A bracket is wanted to hold a bending former out in front of a tube bender's nose. Datum: the former's flat back, x forward, z up from the tool's bar, in mm. The former lies behind that plane, is 26.8 high and centred on z = −0.4. It has a socket 10.3 wide, 12.3 high and 14.15 deep, flared by 0.1 a side at its mouth, and an M4 ball plunger at x = −7 should keep it on. It pushes forward with up to 4.1 kN.

The nose offers a cross seat with its floor at z = −27.5. Its front lip has its rear face at x = −76.85 and its top at z = −23; the nose ends at x = −68. An M8 screw, good for 11.3 kN, comes up through the floor at x = −89. A crossbar passes above at z = 15, and as far forward as x = −59 a slide passes at z = −16. Fitters swap the bracket outdoors. 8,000 a year.

The push acts some 25 mm above the lip, so the bracket wants to tip forward. The screw, 12 mm behind the lip, holds it with about 8.7 kN, inside its 11.3.

A 24 mm wide key sits in the seat and bears on the lip's rear face. From it a hook reaches over the lip, 46 mm wide and 4.7 mm thick, since the slide passing above leaves little more height. It sees 82 N·m / 169 mm³ plus 19 MPa, about 500 MPa. That calls for 42CrMo4, tempered to a yield near 800, investment cast and chromed. The hook clears the lip by 0.3 mm; otherwise it could rest on lip and floor at once, and the screw would not clamp squarely.

Ahead of the nose the neck is solid, 9.5 mm deep. It carries a post 31 × 10.5 mm, which ends at z = 13, under the crossbar. A stub 9.9 × 11.9 mm and 14 long enters the former. Its root is rounded by 0.5 mm, more than the 0.3 mm gap round it at the socket's mouth. On the post's face that rounding would catch the socket's sharp mouth and hold the former off the post, by 0.04 mm when centred and by 0.2 mm when it lies against one side of the stub. So the stub rises from a recess in the post, 0.6 mm deep and 1.5 mm wide all round, which swallows the rounding and lets the former's back lie flat. Two hollows under the key save weight.

The model, in CadQuery:

```python
"""Fixed adapter."""

import cadquery as cq

WING_D = 8
SEAT_Z = -27.5
LIP_Z = -23
SEAT_X = 295
NOSE = 316
LIP_CHAMFER = 1.2
BAR_W = 10
BAR_H = 12
DETENT_X = -7
DETENT_D = 4
CROSS_W = 24
FIXED_TOP, FIXED_W, POST_W, POST_T, POST_R, STUB_L = -18, 46, 31, 10.5, 3, 14
LIP_CLEAR = 0.3  # over the nose's lip, so that the wing screw clamps the fixed adapter on the seat's floor alone
STUB_W, STUB_H = BAR_W - 0.1, BAR_H - 0.1  # as cast
ROOT_SINK, ROOT_ROOM = 0.6, 1.5  # depth and width of the recess round the stub, which keeps its rounded root clear of the former's mouth
FORMER_X = 384
FORMER_H = 26.8
FORMER_Z = -0.4  # the former's middle
STEEL_WALL = 3  # the roof over the hollows is 1 thicker


def outline(plane, points, radii, reach):
    """A polygon with a radius, or 0, at each corner, extruded by reach to both sides."""
    body = cq.Workplane(plane).workplane(offset=-reach).polyline(points).close().extrude(2 * reach)
    for (x, y), radius in zip(points, radii):
        if radius:
            corner = body.plane.toWorldCoords((x, y, reach)).toTuple()
            body = body.edges(cq.selectors.NearestToPointSelector(corner)).fillet(radius)
    return body


def symmetric(half, radii, reach):
    """An outline mirrored about the x axis."""
    return outline("XY", [(x, -y) for x, y in half] + half[::-1], radii + radii[::-1], reach)


def pocket(x0, x1, width, mouth, floor, y=0):
    """A rounded hollow of an investment casting."""
    return (
        cq.Workplane("XY", origin=((x0 + x1) / 2, y, mouth))
        .rect(x1 - x0, width)
        .extrude(floor - mouth)
        .edges("|Z")
        .fillet(2.5)
        .faces(">Z")
        .edges()
        .fillet(1.5)
    )


def fixed_casting():
    """Origin: the post's face, level with the top of the bar."""
    key = SEAT_X - FORMER_X
    rear, lip, nose, top = key - CROSS_W / 2, key + CROSS_W / 2, NOSE + 0.5 - FORMER_X, FORMER_Z + FORMER_H / 2
    arm = outline(
        "XZ",
        [(rear, SEAT_Z), (POST_T, SEAT_Z), (POST_T, top), (0, top), (0, FIXED_TOP), (rear, FIXED_TOP)],
        [1.2, 2.5, 2, 2, 3, 1.2],
        FIXED_W,
    )
    arm = arm.intersect(
        symmetric(
            [(rear - 5, FIXED_W / 2), (nose + 3, FIXED_W / 2), (nose + 15, POST_W / 2), (POST_T + 5, POST_W / 2)],
            [0, 15, 20, 0],
            40,
        )
    )

    # the edges where the two flanks meet the faces that run across, without the upright seams within the flanks
    arm = (
        arm.edges("not |Y")
        .filter(lambda e: not (rear + 1 < e.Center().x < -1 and e.BoundingBox().zlen > 5))
        .fillet(1)
    )

    # the post's round shoulders
    post = (
        cq.Workplane("YZ")
        .center(0, top - POST_W / 2)
        .rect(POST_W, POST_W)
        .extrude(POST_T)
        .edges("|X")
        .fillet(POST_R)
    )
    shoulders = cq.Workplane("YZ").center(0, top).rect(FIXED_W, 2 * POST_R).extrude(POST_T).cut(post)
    arm = arm.cut(shoulders)

    # the hollows under the fixed adapter's key
    for y in (14, -14):
        arm = arm.cut(pocket(key - 9, key + 6, 11, SEAT_Z - 1, FIXED_TOP - STEEL_WALL - 1, y))

    # hooks over the nose's lip
    hook = (
        cq.Workplane("XZ", origin=(0, FIXED_W, 0))
        .center((lip + nose) / 2, LIP_Z + LIP_CLEAR - 5)
        .rect(nose - lip, 10)
        .extrude(2 * FIXED_W)
        .edges("|Y")
        .fillet(LIP_CHAMFER + 0.1)
    )
    arm = arm.cut(hook)

    # recess for the stub's root
    recess = (
        cq.Workplane("YZ", origin=(-1, 0, FORMER_Z))
        .rect(STUB_W + 2 * ROOT_ROOM, STUB_H + 2 * ROOT_ROOM)
        .extrude(1 + ROOT_SINK)
        .edges("|X")
        .fillet(1.5)
        .faces(">X")
        .edges()
        .fillet(0.5)
    )
    arm = arm.cut(recess)

    # stub, like the bar's end, from the recess's floor
    stub = (
        cq.Workplane("YZ", origin=(ROOT_SINK, 0, FORMER_Z))
        .rect(STUB_W, STUB_H)
        .extrude(-STUB_L - ROOT_SINK)
        .edges("|X")
        .fillet(1)
    )
    # holds the stub's own edges, but not the recess's
    around_stub = cq.selectors.BoxSelector(
        (-STUB_L - 1, -BAR_W / 2, FORMER_Z - BAR_H / 2),
        (1, BAR_W / 2, FORMER_Z + BAR_H / 2),
    )
    return arm.union(stub).edges("not |X").edges(around_stub).fillet(0.5)


wing_hole = (
    cq.Workplane("XY", origin=(SEAT_X - FORMER_X, 0, SEAT_Z - 1))
    .circle(WING_D / 2)
    .extrude(FIXED_TOP - SEAT_Z + 2)
)  # M8
detent_hole = (
    cq.Workplane("XY", origin=(-STUB_L - DETENT_X, 0, FORMER_Z + BAR_H / 2))
    .circle(DETENT_D / 2)
    .extrude(-(BAR_H + 1))
)  # M4

result = fixed_casting().cut(wing_hole).cut(detent_hole)
```
